This is the removable upper half of a robot's ball-shaped sensor head, and it carries the lidar. From the ball's centre, the lower half ends at height 0 with radii of 100 mm inside and 103 outside; at 0°, 90°, 180° and 270° it bulges to 106 mm in camera pads 46 mm wide, which run on to 30 mm up on this half; it has eight centring tongues, on which this half can shift 0.28 mm each way, the one at 202.5° with a 4.3 mm slot; four latch keepers sit at 45°, 135°, 225° and 315° on flats 104 mm out, with screws 21 mm up and 12 mm to each side; the lidar's adapter rests at 90 mm on four M4 screws at a radius of 38 mm; and two stick-on antennas, 46 × 68 mm, face 38° upward at 135° and -45°. Lidar and adapter weigh 0.8 kg and see 5 g shocks, in sun and dust. The lidar's heading must return after each opening; ten are needed a year.

A hollow shell with flats, pads and a key inside would need a costly mould, and ten a year never pay for one. Printed in PA12 powder, it comes out whole and without supports.

The wall is 3 mm. The flat top is 5 mm thick, because 0.8 kg at 5 g pulls on it with about 40 N through four 4.5 mm holes. Behind each keeper the wall grows to 11 mm, so that tapping screws find 7 mm deep holes and do not break through.

Four equal latches would let the dome close in four directions. A 4 mm key inside the rim fits only the slotted tongue. Anywhere else it stands on a tongue and the latches cannot shut. Its 0.3 mm of play gives 0.15 mm to either side, and the dome can shift another 0.28 mm on the tongues. At 98 mm from the centre, the two together let the heading wander by about 0.25° to either side.

Two flat pads give the antennas a level bed for their tape, each with a 10 mm hole for its lead.

The part in CadQuery (millimetres):

```python
"""Head dome."""

import math
import cadquery as cq

CLEAR = {3: 3.4, 4: 4.5, 5: 5.5, 6: 6.6, 8: 8.5, 10: 10.5, 12: 12.5}  # clearance holes
HEAD_R = 103
HEAD_WALL = 3
HEAD_TOP = 90
DOME_KEY = 4
DOME_KEY_W = 4
CAMERA_R = 86
LATCH_R = 104
KEEPER_SCREWS = [(-12, 21), (12, 21)]
PATCH_AZIMUTHS = (135, -45)
PATCH_RISE = 38
PATCH_PAD = (40, 56, 3)
ADAPTER_CIRCLE = 38

Z = cq.Vector(0, 0, 1)


def polar(r, a):
    return cq.Vector(r * math.cos(math.radians(a)), r * math.sin(math.radians(a)), 0)


def ball(r):
    return cq.Workplane("XY").sphere(r).rotate((0, 0, 0), (0, 0, 1), 22)


def block(plane, l, w, w0, w1, v=0):
    return cq.Workplane(plane).workplane(offset=w0).center(0, v).rect(l, w).extrude(w1 - w0)


def pad(plane, l, w, r, w0, w1, v=0):
    """Extrudes a rounded rectangle on a plane from w0 to w1 along its normal."""
    corners = cq.selectors.ParallelDirSelector(plane.zDir)
    return block(plane, l, w, w0, w1, v).edges(corners).fillet(r)


def head_face(azimuth, r, rise=0):
    """A plane that touches the head at this distance from its centre: x level, y upward."""
    out = polar(1, azimuth)
    normal = out * math.cos(math.radians(rise)) + Z * math.sin(math.radians(rise))
    return cq.Plane(origin=normal * r, xDir=Z.cross(out), normal=normal)


LENS_FACES = [head_face(90 * k, CAMERA_R) for k in range(4)]
LATCH_FACES = [head_face(45 + 90 * k, LATCH_R) for k in range(4)]
PATCH_FACES = [head_face(a, HEAD_R + 0.5, PATCH_RISE) for a in PATCH_AZIMUTHS]


def head_shell():
    """The hollow ball with its raised camera pads and flat latch pads."""
    room = ball(HEAD_R - HEAD_WALL)
    for face in LATCH_FACES:  # the wall is thicker behind the latches
        room = room.cut(block(face, 36, 50, -11, 0, v=3))
    room = room.cut(
        cq.Workplane("XY", origin=(0, 0, HEAD_TOP - 5)).rect(300, 300).extrude(50)
    )

    part = ball(HEAD_R)
    for face in LENS_FACES:
        part = part.union(pad(face, 46, 60, 4, 0, 30).intersect(ball(HEAD_R + 3)))
    for face in LATCH_FACES:
        part = part.union(pad(face, 34, 48, 3, -12, 0, v=3))
    for face in PATCH_FACES:
        part = part.union(pad(face, *PATCH_PAD[:2], 4, -12, 0))
    return part.cut(room)


inside = HEAD_R - HEAD_WALL
part = head_shell().intersect(cq.Workplane("XY").rect(300, 300).extrude(HEAD_TOP))

# This key fixes the lidar's heading: turned any other way, it stands on a tongue and the latches cannot shut
tongue = cq.Plane(
    origin=(0, 0, 0),
    xDir=polar(1, 22.5 + 45 * DOME_KEY),
    normal=polar(1, 45 * DOME_KEY - 67.5),
)
part = part.union(
    cq.Workplane(tongue)
    .polyline([(inside - 3, 0), (inside + 1, 0), (inside + 1, 12), (inside - 3, 8)])
    .close()
    .extrude(DOME_KEY_W / 2, both=True)
)

for face in LATCH_FACES:
    part = part.cut(cq.Workplane(face).pushPoints(KEEPER_SCREWS).circle(1.7 / 2).extrude(-7))
for face in PATCH_FACES:
    part = part.cut(cq.Workplane(face).circle(10 / 2).extrude(-8))
part = part.cut(
    cq.Workplane("XY", origin=(0, 0, HEAD_TOP))
    .polarArray(ADAPTER_CIRCLE, 0, 360, 4)
    .circle(CLEAR[4] / 2)
    .extrude(-5)
)

result = part
```
